- Innermost of three nested shafts in a robot's forearm; it drives the tool's roll.
- Distances are from its rear bearing's back face.
- Rear: bearing 20 x 32 x 7 at 0 to 7 mm; gear with a 20 mm bore and a keyway for a 6 x 6 key at 8 to 32; bearing 20 x 37 x 9 at 34 to 43.
- Front: bearing 20 x 32 x 7 at 741 to 748; lip seal for 20 mm at 749 to 756.
- Driven hub: internal spline, module 1, 16 teeth, at 769 to 785, closed at 791. It slides on from the front.
- Between the bearings runs a tube with a 30 mm bore.
- The shaft enters from the rear; front bearing and seal follow over its front end.
- Torque 17 N m, 41 at peak; 2,400 rpm.
- 4,000 a year.

A long shaft at 2,400 rpm must first stay clear of its critical speed. Drawn bar of 24 mm, over 706 mm between bearings, whirls at about 5,800 rpm. It leaves 3 mm to the tube around it and gives both 20 mm bearing seats a 2 mm shoulder without any upset or sleeve.

Only the ends are turned. Nothing ahead of the front seat is thicker than the seat itself, so bearing and seal pass over it. The spline is 18 mm across, and a short cone leads the lip up to its track, which is hardened and ground.

The hob needs a run-out groove, and this 13 mm neck is the weakest section: 41 N m makes 95 MPa there, which suits 42CrMo4. The spline engages over 13 mm. The shaft ends 0.5 mm short of the hub's floor, so it never pushes on the gear in front.

The model, in FreeCAD:

```python
"""J6 shaft. z runs forward along its axis, and the rear bearing's back face lies at z = 345."""

import math
import FreeCAD as App
import Part
from FreeCAD import Vector

FOREARM_LENGTH = 1280
BEARING_FIT = 0.012
LEAD_IN = 0.5
KEY_WIDTH, KEY_HEIGHT, KEY_LENGTH, KEY_SHAFT_DEPTH = 6, 6, 16, 3.5  # DIN 6885 A
Z = Vector(0, 0, 1)


def polar(radius, angle):
    return radius * math.cos(math.radians(angle)), radius * math.sin(math.radians(angle))


def spun(profile):
    """A profile of (radius, z) corners revolved about the z axis."""
    points = [Vector(radius, 0, z) for radius, z in profile]
    return Part.Face(Part.makePolygon(points + points[:1])).revolve(Vector(), Z, 360)


SPLINE = (1, 16)  # involute, on the shaft's front end
BACKLASH = 0.02  # modules, off each gear's teeth
TAIL_BEARING_Z = 345


def keyseat(shaft, z):
    """The cutter for a keyseat on the +x side of a shaft."""
    floor = shaft / 2 - KEY_SHAFT_DEPTH
    r = KEY_WIDTH / 2
    low, high = z - KEY_LENGTH / 2, z + KEY_LENGTH / 2
    a, b = Vector(floor, -r, low + r), Vector(floor, -r, high - r)
    c, d = Vector(floor, r, high - r), Vector(floor, r, low + r)
    slot = Part.Wire([
        Part.LineSegment(a, b).toShape(),
        Part.Arc(b, Vector(floor, 0, high), c).toShape(),
        Part.LineSegment(c, d).toShape(),
        Part.Arc(d, Vector(floor, 0, low), a).toShape(),
    ])
    return Part.Face(slot).extrude(Vector(KEY_HEIGHT, 0, 0))


PRESSURE_ANGLE = math.radians(20)


def half_gap(module, teeth, radius):
    """Half the angle between two involute flanks, in degrees."""
    involute = lambda angle: math.tan(angle) - angle
    base = module * teeth / 2 * math.cos(PRESSURE_ANGLE)
    return math.degrees((math.pi / 2 + BACKLASH) / teeth - involute(PRESSURE_ANGLE) + involute(math.acos(min(base / radius, 1))))


def spur_flank(gear, side, z):
    """Points from root to tip on one side of a gap on +x."""
    module, teeth = gear
    radii = [module * (teeth / 2 + height) for height in (-1.25, -0.85, 0, 1.15)]
    return [Vector(*polar(radius, side * half_gap(module, teeth, radius)), z) for radius in radii]


def spur_gaps(gear, start, end):
    """The cutters for the gaps; a gear has a tooth on +x."""
    teeth = gear[1]
    left, right = (spur_flank(gear, side, start) for side in (-1, 1))
    outline = Part.Wire(Part.makePolygon([right[1], right[0], left[0], left[1]]).Edges + [
        Part.Arc(*left[1:]).toShape(),
        Part.LineSegment(left[3], right[3]).toShape(),
        Part.Arc(*right[:0:-1]).toShape(),
    ])
    gap = Part.Face(outline).extrude(Vector(0, 0, end - start))
    return [gap.rotated(Vector(), Z, 360 / teeth * (i + 0.5)) for i in range(teeth)]


def tip(gear):
    return gear[0] * (gear[1] + 2)


WHEEL_Z = 379  # J5
JOURNAL = 20
J6_SOCKET = 144
RUN_OUT = 11
END_PLAY = 0.5
J6_SHAFT_SEAL = (20, 32, 7)

start, rear, key = TAIL_BEARING_Z, WHEEL_Z + 9, 365
front, track_end = 1086, 1102
spline_start, end = 1117, FOREARM_LENGTH - J6_SOCKET - END_PLAY

journal = (JOURNAL + BEARING_FIT) / 2
stock = 24 / 2
track = (J6_SHAFT_SEAL[0] + BEARING_FIT) / 2
teeth = tip(SPLINE) / 2
neck = (tip(SPLINE) - 5 * SPLINE[0]) / 2

shaft = spun([
    (0, start),
    (journal - LEAD_IN, start), (journal, start + LEAD_IN),
    (journal, rear),
    (stock - LEAD_IN, rear), (stock, rear + LEAD_IN),
    (stock, front - LEAD_IN), (stock - LEAD_IN, front),
    (track, front), (track, track_end),
    (teeth, track_end + 3 * (J6_SHAFT_SEAL[0] / 2 - teeth)),
    (teeth, spline_start - RUN_OUT), (neck, spline_start - RUN_OUT),
    (neck, spline_start), (teeth, spline_start),
    (teeth, end - 3), (teeth - 2.5, end),
    (0, end),
])
# the seam lies in a gap of the spline, away from the keyseat
shaft.rotate(Vector(), Z, 180 + 180 / SPLINE[1])

shaft = shaft.cut(spur_gaps(SPLINE, spline_start - 1, end + 1))
shaft = shaft.cut(keyseat(JOURNAL, key))

result = shaft
Part.show(result)
```
